Design the cushion of a wide exercise-bike saddle for riders up to 100 kg, 30,000 a year. It is glued on a moulded ABS base and covered with 1 mm vinyl.

Datum: the seat post's centre at the base's underside; x forward, z up. The base tilts 7.5° nose-up on the bike, and the seat should be level.

The base is 4 mm thick. Half its covered outline runs smoothly through (−48, 0), (−51, 70), (−46, 128), (−10, 152), (34, 134), (76, 78), (118, 48), (162, 39), (189, 25), (196, 0).

On it stand:
- a hump to z = 9, x −34 to 152, 113 mm wide, narrowing forward;
- 20 mm bosses to z = 17 at (30, ±24) and (132, 0);
- 3.4 mm ribs to z = 24: lengthwise at y = ±9, x −39 to 171; crosswise at x = −24 and 6 (230 long), 48 (180) and 90 (90).

The rider must not feel them.

The cushion is moulded in flexible polyurethane foam as one block. Its underside copies the hump, bosses and ribs, so it locates itself on the base and the glue has plenty of area.

The sides follow the base's outline, 1 mm inside it, to leave room for the vinyl. They draw in slowly at first and faster toward the top. That gives a round edge under the thighs, with no corner for the cover to crease on, and lets the block leave its mould.

Before the dish is taken out, the top is 70 mm high at the post and falls 0.13 mm per millimetre forward. That is 7.4°, which cancels the base's tilt and makes the seat level.

A shallow dish, 6 mm deep and of about 400 mm radius, is centred at x = 50 and keeps the rider from sliding. At its centre the foam's surface is still about 57 mm up, which leaves 33 mm of foam over the 24 mm ribs. The nose has less.

CAD program (FreeCAD, mm):

```python
"""Saddle foam."""

from math import cos, degrees, radians, sin, tan

import FreeCAD as App
import Part
from FreeCAD import Vector

UP = Vector(0, 0, 1)


def tapered_outline(corners, z, height, grow, taper):
    """A tapered solid on a closed outline from corners (x, y, radius), grown at its foot."""
    levels = [(z, grow), (z + height, grow - height * tan(radians(taper)))]
    points, arcs, faces = [Vector(*c[:2]) for c in corners], [], []
    for k, p in enumerate(points):
        a, b = (points[k - 1] - p).normalize(), (points[(k + 1) % len(points)] - p).normalize()
        radius, half = corners[k][2], a.getAngle(b) / 2
        centre = p + (a + b).normalize() * (radius / sin(half))
        out_a, out_b = UP.cross(a), b.cross(UP)
        start = [p + a * (radius / tan(half)) + out_a * g + UP * level for level, g in levels]
        end = [p + b * (radius / tan(half)) + out_b * g + UP * level for level, g in levels]
        turn = degrees(out_a.getAngle(out_b))
        arcs.append((start, end, Part.makeLine(*start).revolve(centre, out_a.cross(out_b), turn)))
    # flats and corners in turn, so that their edges follow one another around each rim
    for k, (start, _, corner) in enumerate(arcs):
        end = arcs[k - 1][1]
        flat = Part.Face(Part.makePolygon([end[0], start[0], start[1], end[1], end[0]]))
        faces += [flat, corner]
    caps = []
    for level, _ in levels:
        rim = [e for f in faces for e in f.Edges if all(abs(v.Z - level) < 1e-6 for v in e.Vertexes)]
        caps.append(Part.Face(Part.Wire(rim)))
    return Part.makeSolid(Part.Shell(faces + caps))


SADDLE_T, SADDLE_BOLTS = 5, [(30, -24), (30, 24), (132, 0)]
SADDLE_PLATE = [(-30, -52, 14), (22, -52, 20), (62, -22, 40), (148, -15, 12)]  # its right half
SADDLE_PLAN = [(-48, 0), (-51, 70), (-46, 128), (-10, 152), (34, 134), (76, 78), (118, 48), (162, 39), (189, 25), (196, 0)]
SADDLE_LEVELS = [(0, 0), (0.35, 0.09), (0.65, 0.26), (0.86, 0.48), (0.97, 0.74), (1, 1)]  # height, draw-in
SADDLE_HEIGHT = 71
SADDLE_FALL = 0.13
SKIN = 1
DISH_X, DISH_R, DISH_DEPTH = 50, 400, 6


def mirrored(side):
    """A whole outline from its half at -y."""
    return side + [(c[0], -c[1], *c[2:]) for c in side[::-1]]


def saddle_level(rise, draw, inset):
    ring = [Vector(*p) for p in SADDLE_PLAN + [(x, -y) for x, y in SADDLE_PLAN[-2:0:-1]]]
    middle, reach = (SADDLE_PLAN[0][0] + SADDLE_PLAN[-1][0]) / 2, (SADDLE_PLAN[-1][0] - SADDLE_PLAN[0][0]) / 2
    plan = [Vector(middle + (p.x - middle) * (1 - 48 * draw / reach), p.y * (1 - 0.4 * draw), 0) for p in ring]
    plan = [
        p + (plan[(k + 1) % len(plan)] - plan[k - 1]).cross(UP).normalize() * (inset * (1 - draw))
        for k, p in enumerate(plan)
    ]
    points = [Vector(p.x, p.y, rise * (SADDLE_HEIGHT - SADDLE_FALL * p.x - inset * rise**2)) for p in plan]
    curve = Part.BSplineCurve()
    curve.interpolate(Points=points, PeriodicFlag=True, Parameters=[float(k) for k in range(len(points) + 1)])
    return Part.Wire([curve.toShape()])


def saddle_body(inset):
    body = Part.makeLoft([saddle_level(*level, inset) for level in SADDLE_LEVELS], True, False, False, 8)
    lift = DISH_R - DISH_DEPTH
    centre = Vector(
        DISH_X + lift * sin(SADDLE_FALL),
        0,
        SADDLE_HEIGHT - SADDLE_FALL * DISH_X + lift * cos(SADDLE_FALL),
    )
    # poles along y, so that neither a pole nor the seam falls in the dish
    dish = Part.makeSphere(DISH_R + inset)
    dish.Placement = App.Placement(centre, App.Rotation(Vector(1, 0, 0), 90))
    return body.cut(dish)


BASE_T = 4


def plate_recess(grow):
    return tapered_outline(mirrored(SADDLE_PLATE), grow / 4, SADDLE_T + grow * 3 / 4, grow + 0.5, 2)


def saddle_ribs():
    """The base's hump over the plate, its bosses and ribs"""
    parts = []
    for x, y in SADDLE_BOLTS:
        boss = Part.makeCone(20 / 2, 20 / 2 - 11 * tan(radians(1)), 11)
        # turned so that the front boss has its seam inside a rib
        boss.Placement = App.Placement(Vector(x, y, SADDLE_T + 1), App.Rotation(UP, 64))
        parts.append(boss)
    draw = 23 * tan(radians(0.8))
    for x, y, length, width in [
        (66, -9, 210, 3.4),
        (66, 9, 210, 3.4),
        (-24, 0, 3.4, 230),
        (6, 0, 3.4, 230),
        (48, 0, 3.4, 180),
        (90, 0, 3.4, 90),
    ]:
        l, w = length / 2, width / 2
        rib = Part.makeWedge(-l, 0, -w, -w + draw, -l + draw, l, 23, w, w - draw, l - draw)
        rib.Placement = App.Placement(Vector(x, y, 1), App.Rotation(Vector(1, 0, 0), 90))
        parts.append(rib)
    return plate_recess(BASE_T).multiFuse(parts).removeSplitter()


result = (
    saddle_body(SKIN)
    .cut(Part.makeBox(600, 400, 2 * BASE_T, Vector(-300, -200, -BASE_T)))
    .cut(saddle_ribs())
)
Part.show(result)
```
